This is the fixed rail of an air-locked XY float unit, 1,500 a year. Datum: centre of the mounting face, z up, rail along y.

- Robot: four M3 at x ±6, y ±14; 3 mm pins at y ±14.
- Bracket: two M3 in one flank, y ±10, z 4.
- Air: M5 in one end, z 6.5, feeding the gap under the piston, proof 1.05 MPa. A label goes on the other end.
- Slider: floor at z 16.35. Its 2 mm balls run at x ±9.25, z 14.5, over y ±13, 163 N each when evenly spread. Rubber lips wipe flanks at x ±9.
- On the axis: circlip 13 x 1 from z 2.2; 12.94 mm cover with O-ring, z 3.2 to 5.9; 11.96 mm piston, z 7.8 to 12.5, dropping 0.7; its U-cup, 12.3 mm free, from z 9.3; 10 mm ball at z 15.5, dropping too, 76 N sideways.

The balls run directly on this part, so it is stainless steel 420, milled soft from bar, hardened, then ground on mounting face, flanks, bores and tracks. At 163 N a flat groove would see about 7,500 MPa; gothic arches of 1.04 mm radius spread the load.

The rail is 18 mm wide to meet the lips and 34 mm long, which leaves 1 mm beyond the pin slot. One pin gets a hole and the other a slot, so pitch errors don't jam. A height of 16.1 mm clears the slider by 0.25 mm.

The bore steps down from the mounting face: 13 mm for the cover, 12 mm for the piston, 10.02 mm for the ball, which puts its side load straight into the body. The 1.5 mm air passage opens in a 12.6 mm relief, so the U-cup passes its edge untouched. A cone then leads into the bore by z 8, below the seal's lowest point at 8.6.

The part in CadQuery (millimetres):

```python
"""Body."""

from math import cos, isclose, radians, sqrt, tan
import cadquery as cq

RAIL_W = 18
RAIL_CHAMFER = 0.3
LOWER_ROW_Z = 14.5
ROW_OFFSET = 9.25
BALL_D = 2
GUIDE_PLAY = 0.001  # across a ball: each guide is measured over its ground tracks and gets the ball gauge that leaves 0 to 0.004 of lift
CONTACT_ANGLE = 45
ARCH_R = 0.52 * BALL_D  # the rating rests on a wheel dressed to this radius
ARCH_OFFSET = ARCH_R - (BALL_D + GUIDE_PLAY) / 2
M3 = (3, 0.5, 2.5)
M5 = (5, 0.8, 4.2)
DRILL_POINT = 140
MOUTH_CHAMFER = 0.1
ROOT_R = 0.5  # inside corners of hardened pieces
DOWEL_D = 3.03  # 3 +0.05/0
DOWEL_DEPTH = 3
DOWEL_SLOT_L = 4
BODY_L = 34
BODY_H = 16.1
BODY_BOLTS = (12, 28)  # robot side: 4 x M3
BODY_BOLT_DEPTHS = (5, 6.5)  # thread, drill
BODY_DOWEL_Y = BODY_BOLTS[1] / 2
BRACKET_PITCH = 20  # optional bracket: 2 x M3
BRACKET_Z = 4
BRACKET_DEPTHS = (4, 5.5)
PORT_Z = 6.5  # M5 x 0.8 port for a gasket fitting
PORT_DEPTHS = (5, 7.4)
PASSAGE_D = 1.5
PORT_RELIEF_D = 12.6  # the passage opens in this step, where the piston seal passes it without touching
PORT_RELIEF_TOP = 7.4
PISTON_LEAD = 0.6  # length of the unbroken cone that eases the piston seal from there into the bore
REGISTER_D = 13
LEAD_IN = 0.3
RING_Z = 2.2
RING_GROOVE_D = 13.6  # DIN 472, 13 x 1
RING_GROOVE_W = 1.1
BORE_D = 12
BORE_TOP = 13.1
BORE_LEAD = (0.2, 0.5)  # radial, axial: eases the end cover's O-ring into its bore
GUIDE_BORE_D = 10.02  # takes the centring ball's side load; its play vents the room over the piston
GUIDE_BORE_CHAMFER = 0.15
RING_T = 1
COVER_T = 2.7
COVER_Z = RING_Z + RING_T
SHOULDER_Z = COVER_Z + COVER_T + 0.1
SIDES = (-1, 1)


def point_length(d):
    """How far a drill's point runs past its full diameter."""
    return d / 2 / tan(radians(DRILL_POINT / 2))


def turned(*outline):
    """A solid of revolution about z through (radius, z) corners."""
    return cq.Workplane("XZ").polyline(outline).close().revolve(360, (0, 0, 0), (0, 1, 0))


def tapped_hole(thread, depths):
    """The room of a blind tapped hole that goes down from z = 0."""
    (d, _, core), (tapped, drilled) = thread, depths
    return turned((0, 0), (d / 2 + MOUTH_CHAMFER, 0), (d / 2, -MOUTH_CHAMFER), (d / 2, -tapped), (core / 2, -tapped),
                  (core / 2, -drilled), (0, -drilled - point_length(core)))


def raceways(z):
    """The room of a guide's two ball tracks: gothic arches, with an arc for each of a ball's four contacts."""
    contact = (ARCH_R - ARCH_OFFSET) * cos(radians(CONTACT_ANGLE))
    centre = ARCH_OFFSET * cos(radians(CONTACT_ANGLE))
    tip = sqrt(ARCH_R**2 - centre**2) - centre
    arches = (
        cq.Workplane("XZ")
        .moveTo(tip, 0)
        .threePointArc((contact, contact), (0, tip))
        .threePointArc((-contact, contact), (-tip, 0))
        .threePointArc((-contact, -contact), (0, -tip))
        .threePointArc((contact, -contact), (tip, 0))
        .close()
        .extrude(BODY_L / 2, both=True)
    )
    return arches.translate((-ROW_OFFSET, 0, z)).union(arches.translate((ROW_OFFSET, 0, z)))


lead_r, lead_z = BORE_LEAD
groove_top = RING_Z + RING_GROOVE_W
cylinder = turned((0, 0), (REGISTER_D / 2 + LEAD_IN, 0), (REGISTER_D / 2, LEAD_IN), (REGISTER_D / 2, RING_Z),
                  (RING_GROOVE_D / 2, RING_Z), (RING_GROOVE_D / 2, groove_top), (REGISTER_D / 2 + lead_r, groove_top),
                  (REGISTER_D / 2, groove_top + lead_z), (REGISTER_D / 2, SHOULDER_Z),
                  (PORT_RELIEF_D / 2, SHOULDER_Z), (PORT_RELIEF_D / 2, PORT_RELIEF_TOP),
                  (BORE_D / 2, PORT_RELIEF_TOP + PISTON_LEAD), (BORE_D / 2, BORE_TOP),
                  (GUIDE_BORE_D / 2 + LEAD_IN, BORE_TOP), (GUIDE_BORE_D / 2, BORE_TOP + LEAD_IN),
                  (GUIDE_BORE_D / 2, BODY_H - GUIDE_BORE_CHAMFER), (GUIDE_BORE_D / 2 + GUIDE_BORE_CHAMFER, BODY_H), (0, BODY_H))
bolt_hole = tapped_hole(M3, BODY_BOLT_DEPTHS).rotate((0, 0, 0), (1, 0, 0), 180)
bracket_hole = tapped_hole(M3, BRACKET_DEPTHS).rotate((0, 0, 0), (0, 1, 0), 90)
port = tapped_hole(M5, PORT_DEPTHS).rotate((0, 0, 0), (1, 0, 0), -90)
tracks = raceways(LOWER_ROW_Z)

body = (
    cq.Workplane("XY")
    .box(RAIL_W, BODY_L, BODY_H, centered=(True, True, False))
    .edges("|Z")
    .chamfer(RAIL_CHAMFER)
    .faces("|Z")
    .edges()
    .chamfer(RAIL_CHAMFER)
    .cut(tracks)
    .cut(cylinder)
)
body = (
    body.edges("%CIRCLE")
    .filter(lambda edge: isclose(edge.radius(), BORE_D / 2, abs_tol=1e-5) and isclose(edge.Center().z, BORE_TOP, abs_tol=1e-5))
    .fillet(ROOT_R)
)
for x_side in SIDES:
    for y_side in SIDES:
        body = body.cut(bolt_hole.translate((x_side * BODY_BOLTS[0] / 2, y_side * BODY_BOLTS[1] / 2, 0)))

dowel_holes = (
    cq.Workplane("XY")
    .moveTo(0, -BODY_DOWEL_Y)
    .circle(DOWEL_D / 2)
    .moveTo(0, BODY_DOWEL_Y)
    .slot2D(DOWEL_SLOT_L, DOWEL_D, 90)
    .extrude(DOWEL_DEPTH)
)
body = body.cut(dowel_holes)
for side in SIDES:
    body = body.cut(bracket_hole.translate((RAIL_W / 2, side * BRACKET_PITCH / 2, BRACKET_Z)))

passage = cq.Workplane("XZ", origin=(0, 0, PORT_Z)).circle(PASSAGE_D / 2).extrude(-BODY_L / 2)
body = body.cut(port.translate((0, BODY_L / 2, PORT_Z))).cut(passage)

result = body
```
